- Closes the underside of a small servo and traps its lead's grommet.
- Datum: middle of the underside; x toward the motor, z up, mm.
- Case above: 40.5 x 20.5 at z 5.5, with a rebate inside its edge that starts 0.8 in, 0.8 deep, corner radius 1.7.
- Four 2 mm screws at (±17.75, ±7.75), heads 3.5 x 0.9, seated at z 1.1; nothing may stand below z 0.
- Motor: 17 diameter at x 9.75, its 12 mm end cap down to z 1.7.
- Circuit board: underside at z 5.3, from x −18.4 to 4.0 and up to y ±8.4, notched to a radius of 1.4 round the screws and cut away to a radius of 8.9 round the motor's axis. A 12 x 12 foam pad at x −7 pushes it up from the floor.
- Rubber grommet in the −x end, on the centre line: 6.0 wide at its top, narrowing by 5 degrees a side, 4.0 high when free and squeezed to 3.6 below z 5.5. It holds a wall up to 1.7 thick between a 7.6 wide flange inside and a nose that stands 3.0 out of the end, from z 1.8 to 4.6.
- The closed case tilts through a 41 x 21 opening in a 3 mm tray.
- Clean, dry use under vibration; 20,000 a year.

A shallow tray with bosses and a register suits an injection moulding in PA6-GF30, parted at its rim. The floor is 1.2 mm thick, which leaves 0.5 mm under the motor's cap.

A lip 0.75 mm thick and 0.7 mm high enters the case's rebate with 0.1 mm of play. It is cut away around the screws. Each corner has a notch 1.1 mm high, so the 0.9 mm screw heads stay 0.2 mm inside the underside.

Two ledges and the two screw columns at the −x end stop at z 5.1, 0.2 mm under the board, and catch it if the foam gives way. The grommet's notch is open at the top: the grommet drops in, and the case above shuts it. The lower edges are rounded to 1.2 mm, which helps the body tilt through its opening.

The part in CadQuery (millimetres):

```python
"""Bottom cover."""

import math
import cadquery as cq

LENGTH, WIDTH, CORNER_R = 40.5, 20.5, 0.5
BOTTOM_TOP = 5.5
WALL, DRAFT, ROOT_R = 1.2, 0.5, 0.3
RIM = 0.8
REBATE_R = 1.7
LIP, LIP_HEIGHT, LIP_PLAY = 0.75, 0.7, 0.1  # registers between the case pieces
SKIRT = RIM + LIP_PLAY + LIP
CASE_SCREW_X = 17.75
CASE_SCREW_Y = 7.75
CASE_SCREWS = [(i * CASE_SCREW_X, j * CASE_SCREW_Y) for i in (-1, 1) for j in (-1, 1)]
CASE_CLEAR_D = 2.3
COLUMN_R = 1.9
OUTPUT_X = -LENGTH / 2 + 10
CENTRE_X = OUTPUT_X + 11
MOTOR_X = CENTRE_X + 9
BASE_R, BASE_CORNER_R, NOTCH_H, NOTCH_R, NOTCH_EDGE_R = 1.2, 0.8, 1.1, 2.25, 0.7
SEAT_R, LEDGE_X, LEDGE_R, LEDGE_Z = 2.2, 2.6, 1.1, 5.1
MOTOR_ROOM_D = 17.4
GROMMET_W = 6.0
GROMMET_H = 3.6
GROMMET_TAPER = 5


def tan(degrees):
    return math.tan(math.radians(degrees))


def outline(z, height, inset=0.0, radius=CORNER_R, taper=0):
    """The case's plan extruded from height z, drawn in by inset all round."""
    plan = cq.Sketch().rect(LENGTH - 2 * inset, WIDTH - 2 * inset).vertices().fillet(radius)
    return cq.Workplane("XY", origin=(0, 0, z)).placeSketch(plan).extrude(height, taper=taper)


def discs(z, height, centres, diameter, taper=0):
    return (
        cq.Workplane("XY", origin=(0, 0, z))
        .pushPoints(centres)
        .circle(diameter / 2)
        .extrude(height, taper=taper)
    )


def corner_notches(z, height, radius):
    """Four corners cut away round the case screws."""
    return (
        cq.Workplane("XY", origin=(0, 0, z))
        .pushPoints([(x + math.copysign(3, x), y + math.copysign(3, y)) for x, y in CASE_SCREWS])
        .rect(2 * radius + 6, 2 * radius + 6)
        .extrude(height)
        .edges("|Z")
        .fillet(radius)
    )


def grommet_notch(x, depth):
    """The notch for the grommet in the bottom cover's end wall, seen along the lead."""
    z0, z1 = BOTTOM_TOP - GROMMET_H, BOTTOM_TOP + 1
    low, high = GROMMET_W / 2 - GROMMET_H * tan(GROMMET_TAPER), GROMMET_W / 2 + tan(GROMMET_TAPER)
    return (
        cq.Workplane("YZ", origin=(x, 0, 0))
        .polyline([(-low, z0), (low, z0), (high, z1), (-high, z1)])
        .close()
        .extrude(depth)
    )


lip_top = BOTTOM_TOP + LIP_HEIGHT
corners = (
    outline(BOTTOM_TOP, NOTCH_H - BOTTOM_TOP, radius=BASE_CORNER_R, taper=DRAFT)
    .faces("<Z")
    .edges()
    .fillet(NOTCH_EDGE_R)
)
ledges = [(LEDGE_X, j * (WIDTH / 2 - SKIRT)) for j in (-1, 1)]
room = (
    outline(lip_top, WALL - lip_top, SKIRT, 1.0, taper=DRAFT)
    .union(discs(lip_top, WALL - lip_top, [(MOTOR_X, 0)], MOTOR_ROOM_D, taper=DRAFT))
    .faces("<Z")
    .edges()
    .fillet(ROOT_R)
    .cut(corner_notches(WALL, NOTCH_H, NOTCH_R + WALL))
    .cut(discs(WALL, LEDGE_Z - WALL, CASE_SCREWS, 2 * SEAT_R, taper=DRAFT))
    .cut(discs(WALL, LEDGE_Z - WALL, ledges, 2 * LEDGE_R, taper=DRAFT))
)
cover = (
    outline(BOTTOM_TOP, -BOTTOM_TOP, radius=BASE_R + 0.5, taper=DRAFT)
    .faces("<Z")
    .edges()
    .fillet(BASE_R)
    .cut(corner_notches(0, NOTCH_H + NOTCH_EDGE_R + 0.2, NOTCH_R))
    .union(corners)
    .union(outline(BOTTOM_TOP, LIP_HEIGHT, RIM + LIP_PLAY, REBATE_R))
    .cut(room)
    .cut(discs(BOTTOM_TOP, LIP_HEIGHT, CASE_SCREWS, 2 * COLUMN_R + 1.6))
    .cut(discs(BOTTOM_TOP, NOTCH_H - BOTTOM_TOP, CASE_SCREWS, CASE_CLEAR_D, taper=DRAFT))
    .cut(grommet_notch(-LENGTH / 2 - 1, SKIRT + 1.5))
)

result = cover
```
